Between an electric motor and its gear reducer sits this case. Datum: motor axis at the gear-side face, depth toward the motor. The layshaft's axis is at x = 100, level with the motor's.

- Gear side: eight M8 screws enter, 100 from the motor axis at 90, 160, 200, 270° and 93 from the layshaft at ±25, ±80°. Two 8 mm dowels, tight in another piece, stand at x = -100 and 193.
- Pinion tip radius 24, to depth 26. Layshaft wheel tip radius 80, to depth 24; its 34 mm end washer and screw reach 35.
- Seal 30 x 47 x 7 and sliding motor bearing 62 x 16, which takes 7 kN at peak.
- Motor: 35 kg, face at depth 58, spigot 187.85 x 2.5, eight M6 screws on a radius of 104, from 22.5°.
- Oil stands to the axes: fill, level and drain, M12 x 1.5, either side up.
- The 60 kg drive is lifted by this case.
- 4 a year.

Oil has to stay on one side and the motor on the other, with both shafts true to each other. I mill the case from 6061-T6 plate, 58 thick, since four pieces don't justify a pattern.

A 28 mm deep cavity takes the gears, with 3 mm round the large wheel. A 42 mm pocket goes 12 deeper for the layshaft's end screw. The seal sits in the cavity's floor, and the bearing is let in from the motor side. About 3 mm of metal stays between them as a shoulder for each.

The motor's 188 mm register is cut in the same set-up as the bearing seat, so the rotor runs central in its stator.

One dowel slides in a round hole, the other in a slot that points at it. The slot forgives small errors in spacing.

Three oil holes open to the motor side: one at axis height for the level, and one 76 above and below. Drain and breather can swap, so one case serves both hands. An M10 thread in the lobe's edge takes the lifting eye. That edge is round, and the eye's 25 mm collar would stand 0.8 mm off it at two sides. A flat 26 mm across and 1 mm deep is spot-faced there, so that the collar bears all round.

CAD program (CadQuery, mm):

```python
"""Input case. The gear-side face lies at z = -92; depth runs toward -z, to the motor's face at z = -150."""

import math
import cadquery as cq

LEAD_IN = 0.5
SLIP = 0.03
SEAT_SLIDE = 0.016
DOWEL_SLOT_REACH = 0.5
PITCH = {3: 0.5, 4: 0.7, 5: 0.8, 6: 1, 8: 1.25, 10: 1.5, 12: 1.75, 16: 2}
FAST_M = 2
FAST_TEETH = (22, 78)
CENTRES = FAST_M * sum(FAST_TEETH) / 2
CASE_R = 114
LOBE_R = 103
FLUTE_D = 32
FLUTE_DEPTH = 5
WEB_BOTTOM = -92
INNER_FLOOR = -120
MOTOR_FACE = -150
MOTOR_SCREW_R = 104
CASE_DOWEL, CASE_DOWEL_DEPTH = (8, 40), 10
FRONT_BEARING = (30, 62, 16)
MOTOR_SEAL = (30, 47, 7)
REGISTER_D, REGISTER_H = 188, 3
HOUSING_RIBS = 8
FILL_PLUGS = [(CENTRES, -76), (CENTRES + 60, 0), (CENTRES, 76)]
EYE_AT = [(0, (MOTOR_FACE + INNER_FLOOR) / 2)]
EYE_FACE_D, EYE_FACE_X = 26, CENTRES + LOBE_R - 1  # the spot face under the lifting eye's collar


def polar(r, angles, x=0):
    return [(x + r * math.cos(math.radians(a)), r * math.sin(math.radians(a))) for a in angles]


def hull(r0, r1, z0, z1):
    """A block from z0 to z1, its outline drawn tight round a circle r0 at the origin and a circle r1 at CENTRES."""
    a = math.acos((r0 - r1) / CENTRES)
    c, s = math.cos(a), math.sin(a)
    return (
        cq.Workplane("XY")
        .workplane(offset=z0)
        .moveTo(r0 * c, -r0 * s)
        .lineTo(CENTRES + r1 * c, -r1 * s)
        .threePointArc((CENTRES + r1, 0), (CENTRES + r1 * c, r1 * s))
        .lineTo(r0 * c, r0 * s)
        .threePointArc((-r0, 0), (r0 * c, -r0 * s))
        .close()
        .extrude(z1 - z0)
    )


def bore(d, z0, z1, at=((0, 0),), plane="XY"):
    """Cutters for holes from their mouth at z0 to z1."""
    return cq.Workplane(plane).workplane(offset=z0).pushPoints(at).circle(d / 2).extrude(z1 - z0)


def tap(d, z0, z1, at=((0, 0),), plane="XY"):
    """Blind tapped holes: the thread from z0 to z1, and the tap drill two pitches deeper."""
    pitch = PITCH[d]
    drill = round(d - pitch + 0.01, 1)
    return bore(d, z0, z1, at, plane).union(
        bore(drill, z1, z1 + math.copysign(2 * pitch, z1 - z0), at, plane)
    )


CASE_SCREWS = polar(CASE_R - 14, (90, 160, 200, 270)) + polar(LOBE_R - 10, (-80, -25, 25, 80), CENTRES)
CASE_DOWELS = [(14 - CASE_R, 0), (CENTRES + LOBE_R - 10, 0)]
MOTOR_SCREWS = polar(MOTOR_SCREW_R, [(k + 0.5) * 360 / HOUSING_RIBS for k in range(HOUSING_RIBS)])
LAY = [(CENTRES, 0)]
ROTOR_BEARING_Z = MOTOR_FACE + REGISTER_H

# Flutes between the screws leave cooling ribs on the side that faces out.
flutes = polar(CASE_R - FLUTE_DEPTH + FLUTE_D / 2, [90 + (k + 0.5) * 180 / HOUSING_RIBS for k in range(HOUSING_RIBS)])

# The seal's seat, the shaft's passage, the rotor bearing's seat and the motor's register, from the inner floor down
seal_r = MOTOR_SEAL[1] / 2
shaft_r = (MOTOR_SEAL[1] - 7) / 2
relief_r = (FRONT_BEARING[1] - 10) / 2
bearing_r = (FRONT_BEARING[1] + SEAT_SLIDE) / 2
register_r = REGISTER_D / 2
seal_z = INNER_FLOOR - MOTOR_SEAL[2]
bearing_z = ROTOR_BEARING_Z + FRONT_BEARING[2]
motor_bore = (
    cq.Workplane("XZ")
    .polyline([
        (0, INNER_FLOOR),
        (seal_r + LEAD_IN, INNER_FLOOR),
        (seal_r, INNER_FLOOR - LEAD_IN),
        (seal_r, seal_z),
        (shaft_r, seal_z),
        (shaft_r, bearing_z + 1),
        (relief_r, bearing_z + 1),
        (relief_r, bearing_z),
        (bearing_r, bearing_z),
        (bearing_r, ROTOR_BEARING_Z + LEAD_IN),
        (bearing_r + LEAD_IN, ROTOR_BEARING_Z),
        (register_r, ROTOR_BEARING_Z),
        (register_r, MOTOR_FACE + LEAD_IN),
        (register_r + LEAD_IN, MOTOR_FACE),
        (0, MOTOR_FACE),
    ])
    .close()
    .revolve(360, (0, 0), (0, 1))
)

# For two dowels that are tight in another piece: the first slides in a round hole, the second in a slot that points at it
dowel_d = CASE_DOWEL[0] + SLIP
dowel_slot = (
    cq.Workplane("XY")
    .workplane(offset=WEB_BOTTOM)
    .pushPoints(CASE_DOWELS[1:])
    .slot2D(dowel_d + 2 * DOWEL_SLOT_REACH, dowel_d)
    .extrude(-CASE_DOWEL_DEPTH)
)

result = (
    hull(CASE_R, LOBE_R, MOTOR_FACE, WEB_BOTTOM)
    .cut(bore(FLUTE_D, MOTOR_FACE, WEB_BOTTOM, flutes))
    .cut(hull(86, 83, WEB_BOTTOM, INNER_FLOOR))
    .cut(bore(42, INNER_FLOOR, INNER_FLOOR - 12, LAY))
    .cut(motor_bore)
    .cut(bore(dowel_d, WEB_BOTTOM, WEB_BOTTOM - CASE_DOWEL_DEPTH, CASE_DOWELS[:1]))
    .cut(dowel_slot)
    .cut(tap(8, WEB_BOTTOM, WEB_BOTTOM - 21, CASE_SCREWS))
    .cut(tap(6, MOTOR_FACE, MOTOR_FACE + 15, MOTOR_SCREWS))
    .cut(bore(12, MOTOR_FACE, INNER_FLOOR, FILL_PLUGS))
    .cut(bore(EYE_FACE_D, CENTRES + LOBE_R + 1, EYE_FACE_X, EYE_AT, "YZ"))  # the eye's collar bears on it all round
    .cut(tap(10, EYE_FACE_X, CENTRES + LOBE_R - 20, EYE_AT, "YZ"))  # for a lifting eye
)
```
